The top shelf in our refrigerator needs support at its rear, and something to stop it sliding out when a user drags a heavy bottle forward. It must still lift out for cleaning.

Behind the shelf is the flat front of an air duct, in 0.6 mm steel. Take this face and the underside of the shelf's rear rod as datums. The rod is 6 mm thick, with its centre 8 mm ahead of the duct. Wires lie on top of the rod and end 4 mm from the duct. A locker box stands below; its top is 17 mm under the datum and its back 12 mm ahead of the duct.

Allow for 108 N downward, the rear's share of 250 N spread over the shelf, as if the shelf's nearer side supports carried nothing, and 60 N forward. The air is cold and damp. One per refrigerator, 1,000 a year.

A folded strip of 1 mm DC01 steel gives a flange, a ledge and a lip in three straight faces. The flange drops 15 mm down the duct, which leaves room for spot welds and stays 2 mm above the locker box.

The ledge reaches 13 mm out, so the rod sits on it with 2 mm of play before the lip. The lip rises 5 mm: it stops the rod, yet stays 1 mm under the wires. To take the shelf out, one lifts its rear by a little over 5 mm.

It is 150 mm long. The load acts 7 mm from the flange: 108 x 7 / (150 x 1² / 6) = 30 MPa, so thicker sheet isn't needed. The length also spreads the load over the thin duct.

Laser cutting and folding need no tool. It is welded to the duct first, and both are powder-coated together.

The model, in FreeCAD:

```python
"""Shelf ledge. Bears the back of the top shelf, which no locker holds down, and keeps it from sliding out.

Drawn in its place in the refrigerator: the duct's face is y = 432, the rod's underside is z = 1545, and -y points to the front.
"""

import FreeCAD as App
import Part
from FreeCAD import Vector

STIFF = 1.0
SHELVES = 5
SHELF_Z = 308
SHELF_PITCH = 310
SHELF_BACK = 428
ROD_D = 6
SHELF_LEVELS = [SHELF_Z + i * SHELF_PITCH for i in range(SHELVES)]
Y_DUCT = 432


def fillet_bends(shape, corners, r):
    """Round the edges along x that pass through the given (y, z) corners."""
    points = [Vector(0, *c) for c in corners]
    edges = [e for e in shape.Edges if any(e.CenterOfMass.distanceToPoint(p) < 1e-4 for p in points)]
    return shape.makeFillet(r, edges)


y, z = SHELF_BACK - 9, SHELF_LEVELS[-1] - ROD_D / 2

face = [(Y_DUCT, z - 15), (Y_DUCT, z), (y, z), (y, z + 5)]
back = [(Y_DUCT - STIFF, z - 15), (Y_DUCT - STIFF, z - STIFF), (y - STIFF, z - STIFF), (y - STIFF, z + 5)]

outline = [Vector(-75, *p) for p in face + back[::-1]]
strip = Part.Face(Part.makePolygon(outline + outline[:1])).extrude(Vector(150, 0, 0))
strip = fillet_bends(strip, [back[1], face[2]], STIFF)
strip = fillet_bends(strip, [face[1], back[2]], 2 * STIFF)

result = strip
Part.show(result)
```
